At the end of a robot's wrist, this part joins the last reducer to the tool and lets the tool's cables and air hoses in from the side. With the reducer's output face as zero (130 mm spigot, sixteen M8 threads on an 84 mm circle from 11.25°, two 12 mm dowels 54 mm from the axis at 90° and 247.5°, all counted from the left over the top as one looks ahead), the tool face to ISO 9409-1-160 with M12 threads lies 150 mm ahead; a hose guide with a 52 mm bore and four M8 screws in a 76 mm square seats 88 mm to the left, 72 mm ahead and 8 mm up, and on the other side a rubber cable plug of 76 mm enters 122 mm from the axis, 76 mm ahead and 34 mm up. It carries 220 kg centred 300 mm beyond the tool face and 1,900 N m of twist at peak; 1,000 a year. An 8 mm gauge hole in the part's rim, 6 mm ahead at 210°, lines up with one in the wrist housing when the last axis stands at zero.

The lines need a room between two flanges, with openings on both sides, and a cored sand casting in ductile iron gives that in one piece. Only the fitting faces are milled.

The load bends the reducer joint with 2,158 × 0.45 = 971 N m. The body is a drum of 172 mm outside and 136 mm inside, so the wall is 18 mm thick, and 11 mm at a sunk panel. Its front is open through the 100 mm tool pilot, which lets the air hoses run straight on.

Sixteen M8 screws of class 12.9 hold it to the reducer. At 30 kN each their friction carries 16 × 30,000 × 0.12 × 0.042 = 2,400 N m, above the peak. The two dowels sit in radial slots, because the spigot already centres the part; their uneven spacing lets it go on one way only. The tool face has eleven M12 threads and a 12 mm dowel hole.

The model, in CadQuery:

```python
"""Outlet flange. x runs ahead along the axis: the reducer's output face is at x = 200, the tool face at x = 350. The hose guide lies toward +y, and +z is up; angles run from +y toward +z."""

import math
import cadquery as cq

TOOL_FACE = 350
SMALL_STOCK = 2.5
LEAD = 0.8  # lead-in chamfer of bores and spigots
SLOT_TRAVEL = 0.5  # each way, of a dowel in its slot
WAYS = {"+x": (1, 0, 0), "-x": (-1, 0, 0), "+y": (0, 1, 0), "-y": (0, -1, 0)}


def face(way, x=0, y=0, z=0):
    """The plane through a point that looks the given way."""
    return cq.Plane((x, y, z), (0, 1, 0) if "x" in way else (1, 0, 0), WAYS[way])


def polar(radius, angle):
    return radius * math.cos(math.radians(angle)), radius * math.sin(math.radians(angle))


def turned(profile, plane):
    """Revolves corners (radius, height) or (radius, height, fillet) about the plane's normal."""
    points = [cq.Vector(*c[:2]) for c in profile]
    section = cq.Workplane(cq.Plane(plane.origin, plane.xDir, plane.yDir * -1)).moveTo(*profile[0])
    for k in range(1, len(profile)):
        p = points[k]
        if len(profile[k]) == 2:
            section = section.lineTo(p.x, p.y)
            continue
        a, b = (points[k - 1] - p).normalized(), (points[(k + 1) % len(points)] - p).normalized()
        half, radius = math.acos(a.dot(b)) / 2, profile[k][2]
        back = radius / math.tan(half)
        start, end = p + a * back, p + b * back
        middle = p + (a + b).normalized() * (radius / math.sin(half) - radius)
        section = section.lineTo(start.x, start.y).threePointArc((middle.x, middle.y), (end.x, end.y))
    return section.close().revolve(360, (0, 0), (0, 1))


def slab(width, height, radius, start, end, x=0, z=0):
    """A block along y with rounded corners, centred on x and z."""
    return cq.Workplane("XY").box(width, end - start, height).edges("|Y").fillet(radius).translate((x, (start + end) / 2, z))


def bore(plane, d, depth):
    """A milled bore with a lead-in chamfer."""
    r, top = d / 2, 0.5
    return turned([(0, -depth), (r, -depth), (r, -LEAD), (r + LEAD + top, top), (0, top)], plane)


def holes(plane, points, d, depth, thread=0, pitch=0, point=140):
    """Holes at points, to depth at their full diameter. thread: the tapped length; point: the drill's angle."""
    r, top = d / 2, 1.5
    core = r - pitch / 2
    tip = core / math.tan(math.radians(point / 2))
    wall = [(core, -thread), (r, -thread)] if thread else []
    tool = turned([(0, -depth - tip), (core, -depth), *wall, (r, top), (0, top)], cq.Plane.named("XY")).val()
    return cq.Workplane(plane).pushPoints(points).eachpoint(lambda loc: tool.moved(loc), True)


PITCH = {8: 1.25, 12: 1.75}
CLEARANCE = {8: 9}
COUNTERBORE = {8: 15}


def tapped(plane, points, d, length, grip):
    """Tapped holes for cap screws that clamp a thickness of grip."""
    pitch = PITCH[d]
    thread = math.ceil(length - grip + 1.6 * pitch)
    return holes(plane, points, d, thread + math.ceil(1.6 * pitch), thread, pitch)


REDUCER_6_OUTPUT = 130
OUTLET_FACE = 200
OUTLET_DOWEL = 12  # in radial slots of the flange, which its pilot centres: they clock it one way only, and bear 3600 N m should the screws' 2400 N m slip

TOOL_DISC, TOOL_CIRCLE, TOOL_PILOT, TOOL_PIN = 200, 160, 100, 12
OUTLET_WAY = (276, 34)  # x and z of the cables' way across
STAR = 76
STAR_FACE = -122
GUIDE_FACE = 88
GUIDE_X, GUIDE_Z = 272, 8
GUIDE_SEAT = face("+y", GUIDE_X, GUIDE_FACE, GUIDE_Z)


def outlet_casting():
    s, (x, z) = SMALL_STOCK, OUTLET_WAY
    axis, way = face("+x"), face("+y", x, 0, z)
    outlet = turned([(0, OUTLET_FACE - 4), (98, OUTLET_FACE - 4, 3), (98, 216, 4), (86, 220, 6), (86, 320, 6), (TOOL_DISC / 2, 324, 3), (TOOL_DISC / 2, TOOL_FACE + s), (0, TOOL_FACE + s)], axis)
    outlet = outlet.union(turned([(0, STAR_FACE), (STAR / 2 + 5, STAR_FACE, 2), (STAR / 2 + 8, -20), (0, -20)], way))
    outlet = outlet.union(slab(96, 104, 12, 30, GUIDE_FACE + s, GUIDE_X, GUIDE_Z))
    outlet = outlet.cut(slab(84, 48, 8, -100, -79, 270).rotate((0, 0, 0), (1, 0, 0), 32))  # sunk panel
    outlet = outlet.cut(turned([(0, OUTLET_FACE + 14), (68, OUTLET_FACE + 14, 8), (68, 318, 8), (TOOL_PILOT / 2 - s, 326), (TOOL_PILOT / 2 - s, 360), (0, 360)], axis))
    outlet = outlet.cut(turned([(0, STAR_FACE - 1), (STAR / 2 - 4, STAR_FACE - 1), (STAR / 2 - 4, 0), (0, 0)], way))
    return outlet.cut(turned([(0, -60), (29, -60), (29, 10), (0, 10)], GUIDE_SEAT))


outlet = outlet_casting()

# tool face, with its pilot, screws and dowel
front = face("+x", x=TOOL_FACE)
outlet = outlet.cut(cq.Workplane(front).circle(TOOL_DISC / 2 + 2).extrude(SMALL_STOCK + 0.5))
outlet = outlet.cut(bore(front, TOOL_PILOT, 26))
tool_screws = [polar(TOOL_CIRCLE / 2, a) for a in (0, 30, 150, 180, 210, 330)]
spare = [polar(TOOL_CIRCLE / 2, a) for a in (60, 120, 240, 270, 300)]
outlet = outlet.cut(tapped(front, tool_screws + spare, 12, 35, 15))
outlet = outlet.cut(holes(front, [(0, TOOL_CIRCLE / 2)], TOOL_PIN, 13))

# gauge seat
gauge_y, gauge_z = polar(-98, 30)
gauge_plane = cq.Plane((OUTLET_FACE + 6, gauge_y, gauge_z), (1, 0, 0), (0, gauge_y, gauge_z))
outlet = outlet.cut(holes(gauge_plane, [(0, 0)], 8, 10, point=118))

# reducer 6 pilot, screws and dowel slots
outlet = outlet.cut(bore(face("-x", x=OUTLET_FACE - 4), REDUCER_6_OUTPUT, 4))
outlet = outlet.cut(cq.Workplane("YZ", origin=(OUTLET_FACE + 12, 0, 0)).polarArray(42, 11.25, 360, 16).circle(COUNTERBORE[8] / 2).extrude(2.5))
outlet = outlet.cut(cq.Workplane("YZ", origin=(OUTLET_FACE - 0.5, 0, 0)).polarArray(42, 11.25, 360, 16).circle(CLEARANCE[8] / 2).extrude(15.5))
slot_width = OUTLET_DOWEL + 0.1
for angle in (90, 247.5):
    slot = cq.Workplane("YZ", origin=(OUTLET_FACE - 0.5, 0, 0)).center(*polar(54, angle)).slot2D(slot_width + 2 * SLOT_TRAVEL, slot_width, angle).extrude(17.5)
    outlet = outlet.cut(slot)

# star seat
outlet = outlet.cut(bore(face("-y", OUTLET_WAY[0], STAR_FACE, OUTLET_WAY[1]), STAR, 14))

# guide face and its screws
outlet = outlet.cut(slab(100, 108, 12, GUIDE_FACE, GUIDE_FACE + 2 * SMALL_STOCK + 0.5, GUIDE_X, GUIDE_Z))
outlet = outlet.cut(tapped(GUIDE_SEAT, [(38, 38), (-38, 38), (-38, -38), (38, -38)], 8, 25, 12))

result = outlet
```
